- Rigid core of a tapered free roller that turns on a stub axle standing out from a blade.
- Datum: the blade's middle plane, along the roller's axis.
- Bearings: a 6803 (26 mm outside) from 5.5 to 10.5 mm, and a 6903 (30 mm outside) from 11.3 to 18.3 mm.
- The blade has a boss up to 3.5 mm, 16 mm in radius.
- The stub's tip ends at 20.4 mm.
- A neighbouring roller noses into the open end. It fills a radius of 11 mm at 22 mm and 14.4 mm at 25 mm.
- A soft tread goes over the outside, from 3 to 28.5 mm. Its radius falls from 24.5 to 20.6 mm.
- Load 883 N, at worst on the tread's outer end: 1,850 N on the 6903. Drive pull up to 160 N along the axis.
- 24,000 a year; -20 to +50 °C, wet.

At 24,000 a year a moulded core costs far less than a turned one, and here the room allows it. The wall over both bearings is at least 3.7 mm, so PA6-GF30 can take the load.

Moulded bores are not true enough for bearings, so both seats are bored afterwards. They are 0.08 mm under size, because nylon gives more than metal. The bearings press in from opposite ends against a thin inner lip, only 0.8 mm between them, which keeps the pair short.

Beyond the 6903 the core runs on to 25 mm as an open mouth of 16 mm radius. It backs the tread near its end and leaves the neighbouring roller 1.6 mm.

Outside, the radius rises from 17.4 mm at the blade to a crest of 19.4 mm at 15 mm, then falls to 18.9 mm. The tread grips over this crest and cannot slide off either way.

The model, in CadQuery:

```python
"""Large cone core."""

import cadquery as cq

LEAD = 0.5  # lead-in chamfers
GAP = 0.1
BEARINGS = {"6001": (12, 28, 8), "6003": (17, 35, 10), "698": (8, 19, 6), "6801": (12, 21, 5), "6803": (17, 26, 5), "6903": (17, 30, 7)}
NYLON_PRESS = 0.08
BIG_CONE_BEARINGS = (BEARINGS["6803"], BEARINGS["6903"])
BIG_CONE_HUB = (5.5, 18.3)
CONE_CORE_START = 4.5
CONE_CORE_END = 25
CONE_CORE_R = (17.4, 19.4, 18.9)
CONE_CREST = 15
CONE_MOUTH_R = 16


BIG_CONE_SKIN = [(CONE_CORE_R[2], CONE_CORE_END), (CONE_CORE_R[1], CONE_CREST), (CONE_CORE_R[0], CONE_CORE_START)]


def shoulder_r(bearing):
    """A core's shoulder touches only the outer ring."""
    return bearing[1] / 2 - 1.2


def bearing_seat(bearing, press, face, way, lead=LEAD):
    """A seat in a core, from its shoulder to its mouth at z = face, which opens toward way."""
    r, stop = (bearing[1] - press) / 2, face - way * bearing[2]
    return [(r, stop), (r, face - way * lead), (r + lead, face)]


near, far = (bearing_seat(*seat) for seat in zip(BIG_CONE_BEARINGS, [NYLON_PRESS] * 2, BIG_CONE_HUB, (-1, 1)))
bore = shoulder_r(BIG_CONE_BEARINGS[0])
core = (
    cq.Workplane("XZ")
    .polyline([*near[::-1], (bore + GAP, near[0][1]), (bore, far[0][1]), *far, (CONE_MOUTH_R, CONE_CORE_END), *BIG_CONE_SKIN])
    .close()
    .revolve(360, (0, 0, 0), (0, 1, 0))
)

result = core
```
